Please design the earthing point for our transformer tank; there are three on each, so 1,200 a year.

The tank wall is steel, 330 mm outside radius and 3.42 thick, and may be pierced. Earth straps and connectors bolt against a flat, bare face 350 mm from the tank's axis. The bolt is 1/2-13 UNC, 22.2 mm long under its head. With what it clamps, between 15.0 and 15.3 mm of it enters your part. The standard asks for at least 11 mm of thread.

Behind the wall is oil, or gas at up to 69 kPa, and none may escape, even with the bolt out. The point must conduct fault current into the tank and stand outdoor weather.

The bolt enters 15.3 mm, so I thread 18.5. With the tap's run-out and the drill's point the hole is nearly 26 mm deep, but the face stands only 20 mm off the wall. The boss therefore has to pass through the wall.

I turn it from 25.4 mm S235 bar, which welds to the tank as it is. A 20 mm pilot goes through the wall, and the larger body forms a shoulder that sets the face at 350 mm. The pilot leaves 4.6 mm of steel round the drilled end of the hole. At 29 mm overall, some 3 mm stay closed beyond the drill's point, so no oil can pass with the bolt out.

The weld runs round the body outside, in reach of the torch. The outer edge has a 1.5 mm chamfer. The face and thread are masked when the tank is painted, so the joint is metal to metal. Bare S235 rusts outdoors, though, and rust would spoil the earth joint. Face and thread are therefore coated with electrical joint compound before the strap or connector is bolted on. A boss that stays unused gets the same coat and a plastic screw plug; its head, 25 mm across, covers the 22.4 mm flat of the face, so that rain can't wash the compound off.

The part in FreeCAD (millimetres):

```python
"""Earth boss. The origin is the middle of its outer face, 350 mm from the tank's axis; +z points away from the tank.

Face and thread stay free of paint, and are coated with electrical joint compound."""

import math
import FreeCAD as App
import Part
from FreeCAD import Vector

DOWN = Vector(0, 0, -1)


def tan(degrees):
    return math.tan(math.radians(degrees))


def tap_drill(d):
    return math.ceil(round(10 * (d - PITCH[d]), 3)) / 10


PITCH = {4: 0.7, 5: 0.8, 6: 1, 8: 1.25, 10: 1.5, 12: 1.75, 12.7: 25.4 / 13, 16.66: 25.4 / 19, 20: 2.5, 22: 1.5, 24: 1.5, 30: 2}  # of the threads, by diameter
TANK_R = 330
EARTH_BOSS_D, EARTH_AT = 25.4, 350
EARTH_THREAD, EARTH_DEPTH = 12.7, 18.5  # IEEE C57.12.20: 1/2-13 UNC, 11 deep at least
EARTH_BOSS_L = 29
EARTH_PILOT_D = 20
BOSS_CHAMFER = 0.5
FLIP = App.Placement(Vector(0, 0, 0), App.Rotation(Vector(1, 0, 0), 180))


def blind_thread(d, length):
    """The room of a tapped hole that runs up from z = 0 and ends in the drill's point."""
    core, drilled = tap_drill(d) / 2, length + 2 * PITCH[d]
    room = Part.makeCylinder(d / 2, length)
    drill = Part.makeCylinder(core, drilled)
    point = Part.makeCone(core, 0, core / tan(59), Vector(0, 0, drilled))
    return room.multiFuse([drill, point]).removeSplitter()


boss = Part.makeCylinder(EARTH_BOSS_D / 2, EARTH_AT - TANK_R, Vector(0, 0, 0), DOWN)
pilot = Part.makeCylinder(EARTH_PILOT_D / 2, EARTH_BOSS_L, Vector(0, 0, 0), DOWN)
boss = boss.fuse(pilot).removeSplitter()
boss = boss.makeChamfer(1.5, [max(boss.Edges, key=lambda e: e.CenterOfMass.z)])
boss = boss.makeChamfer(BOSS_CHAMFER, [min(boss.Edges, key=lambda e: e.CenterOfMass.z)])
boss = boss.cut(blind_thread(EARTH_THREAD, EARTH_DEPTH).transformed(FLIP.toMatrix()))

result = boss.removeSplitter()
Part.show(result)
```
